Our alternator's rotor has four poles and turns at 1,500 rpm. It needs a cage in its pole faces that damps swings when the load jumps or the phases are unequal. You design the cage's bar.

Measure from the middle of the rotor's laminated stack:
- The stack reaches 190 mm each way.
- A copper end plate, 4 mm thick, lies on each end, so the plates' outer faces are at 194 mm.
- Stack and plates have aligned 8.2 mm holes, parallel to the shaft and 158 mm from its axis. Each pole has three, at its middle and 22° to either side.

Every bar must conduct well into both plates, for decades, in warm moving air and without upkeep. It goes in from one end, after the plates are in place. There are twelve in a rotor, so we need 480 a year.

The bar has to carry current between two copper plates, so I make it of copper too, for low resistance. Drawn 8 mm rod needs only sawing to length, which suits 480 a year.

In the 8.2 mm holes it has 0.1 mm all round. That lets it slide through 380 mm of stacked sheets, and lets braze run in at the plates. A brazed joint can't work loose as a pressed one might.

The length is 396 mm. The plates' outer faces are 388 mm apart, so 4 mm stands out at each end. The braze forms its fillet in that corner; a flush bar would have none.

The spin presses each bar outward with 0.178 kg × (157 rad/s)² × 0.158 m = 0.7 kN. The stack carries this along its whole 380 mm, so the brazed ends hardly feel it, and the bar needs no head or shoulder.

The model, in CadQuery:

```python
"""Damper bar, along x on its own axis. Its end at x = 0 lies 198 mm from the middle of the stack."""

import cadquery as cq

CORE_L = 380

DAMPER_D, DAMPER_PLATE_T = 8, 4
d = DAMPER_D
length = CORE_L + 4 * DAMPER_PLATE_T

result = cq.Workplane("YZ").circle(d / 2).extrude(length)
```
